Background: a crane's control box is wired on the bench, and its switchgear then goes in as one unit from the open front.

Datum: centre of the box's back wall, x to the right and y up, in mm.
- Standoffs with M5 threads: x ±194, y ±72. They hold the part 8.5 mm off the wall.
- Free area: x ±216, y from -124 to 86; cable gland nuts lie above. On the way in, a latch catch on the left wall reaches to x -203.5.
- Three inverters, M4 fixings: x -8, 66 and 140, each at y 73 and -45.
- Two device rails, M4: x -160 and -70, at y 45 and -66.
- Circuit board on four press-in standoffs for 4.2 mm holes: x -4.5 and 136.5, y -103.5 and -60.5.
- Switchgear: about 5 kg. Its metal feet should be earthed through the part.
- 12 a year.

Everything is fixed from the front, as nobody can hold a nut in 8.5 mm behind the plate. The plate itself therefore has to carry the threads. At 4 mm an M4 thread gets more than five turns, and 5 kg of switchgear doesn't bend it noticeably.

S235 with zinc plating conducts at every screw, so the inverters' feet are earthed without scraping paint. Aluminium would be lighter, but its M4 threads wear when devices are changed.

The outline is 404 x 194 mm, centred 15 mm below the box's middle. Its top edge stays 4 mm under the gland nuts, and on the way in its left side passes the latch catch by 1.5 mm.

It is cut from plate, then drilled: ten M4 threads for inverters and rails, four 4.2 mm holes for the board's standoffs, and four 5.5 mm holes for the M5 screws that hold the panel.

The model, in OpenSCAD:

```openscad
// Panel. Carries the switchgear. x and y are as in the brief; z = 0 is the panel's back, 8.5 mm off the box's wall

$fn = 96;
eps = 0.01;

CLEAR_M5 = 5.5;  // ISO 273, medium
PANEL = [404, 194];
PANEL_Y = -15;
PANEL_T = 4;
PANEL_R = 4;
PANEL_SCREWS = [for (x = [-194, 194], y = [-72, 72]) [x, y]];
INVERTERS = [for (k = [0:2]) [-8 + 74 * k, 14]];
INVERTER_SCREWS = [[0, -59], [0, 59]];
DIN_RAILS = [[-115, 45], [-115, -66]];
DIN_SCREWS = [[-45, 0], [45, 0]];
BOARD_AT = [66, -82];
STANDOFF_HOLE = 4.2;
BOARD_HOLES = [for (x = [-70.5, 70.5], y = [-21.5, 21.5]) [x, y]];
THREAD_HOLE = 4;

function around(centre, spots) = [for (s = spots) centre + s];

PANEL_THREADS = [
    for (at = INVERTERS) each around(at, INVERTER_SCREWS),
    for (at = DIN_RAILS) each around(at, DIN_SCREWS)
];

// Holes through the panel.
module holes(spots, d) {
    for (s = spots)
        translate([s[0], s[1], -eps])
            cylinder(d = d, h = PANEL_T + 2 * eps);
}

module rounded(size, radius) {
    offset(r = radius)
        offset(delta = -radius)
            square(size, center = true);
}

difference() {
    translate([0, PANEL_Y, 0])
        linear_extrude(PANEL_T)
            rounded(PANEL, PANEL_R);
    holes(PANEL_SCREWS, CLEAR_M5);
    holes(PANEL_THREADS, THREAD_HOLE);
    holes(around(BOARD_AT, BOARD_HOLES), STANDOFF_HOLE);
}
```
